Gas enters a hob at the rear left and must reach four taps at the front right. This pipe carries it. The datum is the inlet's vertical axis and the tray's floor.

- Taps: clamped to a 16 mm tube running left to right, 418.5 mm in front of the datum and 18.4 mm up, at 274, 334, 394 and 454 mm to the right. Gas leaves to the rear; a hollow 5 mm pin of each tap stands in its port and lets the gas through, and a rubber ring round the pin seals on the tube.
- Inlet: a 16.1 mm socket, 8 mm deep, facing front, with its mouth 13 mm in front of the datum and 23.4 mm up. A plate under it reaches 16 mm forward and 13 mm up.
- Two brackets with 16.1 mm holes, 119 and 417 mm to the right; a 13.9 mm plug closes the far end.
- Room: tray walls 52 mm to the left, 490 mm to the right and 433 mm to the front.
- Inlet, brackets and plug are brazed on. 8.3 kW of natural gas; tight at 150 mbar.
- 60,000 a year.

Brazing and clamping call for steel, and the joints fix the outside at 16 mm. The rail is S235 tube with a 1 mm wall, cut, bent, drilled, and zinc plated after brazing. All 8.3 kW is 0.22 l/s, which moves at only 1.4 m/s in the 14 mm bore, so the four taps see nearly the same pressure.

The tube runs behind the front wall, turns once through a right angle and goes back along the left side. At tap height its underside would be 10.4 mm up and would strike the inlet's plate, so it rises 5 mm over a 60 mm length before the socket. All three bends share one 32 mm radius and one tool. The ends are straight, and the rear one enters the socket by 7.5 mm.

Four 5.2 mm ports are drilled through the rear wall only, a close fit for the taps' pins.

CAD program (CadQuery, mm):

```python
"""Gas rail.

X points right, Y to the rear and Z up. The origin lies 219 mm to the right of the
inlet's axis, 195 mm in front of it and 5.6 mm below the tray's floor.
"""

import cadquery as cq

KNOB_X, KNOB_Y = [55 + 60 * i for i in range(4)], -201.5
RAIL_PORT = 5.2
RAIL_D, RAIL_WALL, RAIL_BEND, RAIL_Z, RAIL_OFFSET = 16, 1, 32, 24, 22
RAIL_Y = KNOB_Y - RAIL_OFFSET
RAIL_END = 252
INLET = (-219, 195)
FEED_Z = 29


def rail_path():
    x, y = INLET
    return [(RAIL_END, RAIL_Y, RAIL_Z), (x, RAIL_Y, RAIL_Z), (x, y - 130, RAIL_Z), (x, y - 70, FEED_Z), (x, y - 5.5, FEED_Z)]


def bent_tube(path, d, wall, radius):
    line = cq.Wire.makePolygon([cq.Vector(*point) for point in path]).fillet(radius)
    return (
        cq.Workplane("YZ", origin=path[0])
        .circle(d / 2)
        .circle(d / 2 - wall)
        .sweep(line)
    )


ports = (
    cq.Workplane("XZ", origin=(0, RAIL_Y, RAIL_Z))
    .pushPoints([(x, 0) for x in KNOB_X])
    .circle(RAIL_PORT / 2)
    .extrude(-RAIL_D)
)

result = bent_tube(rail_path(), RAIL_D, RAIL_WALL, RAIL_BEND).cut(ports)
```
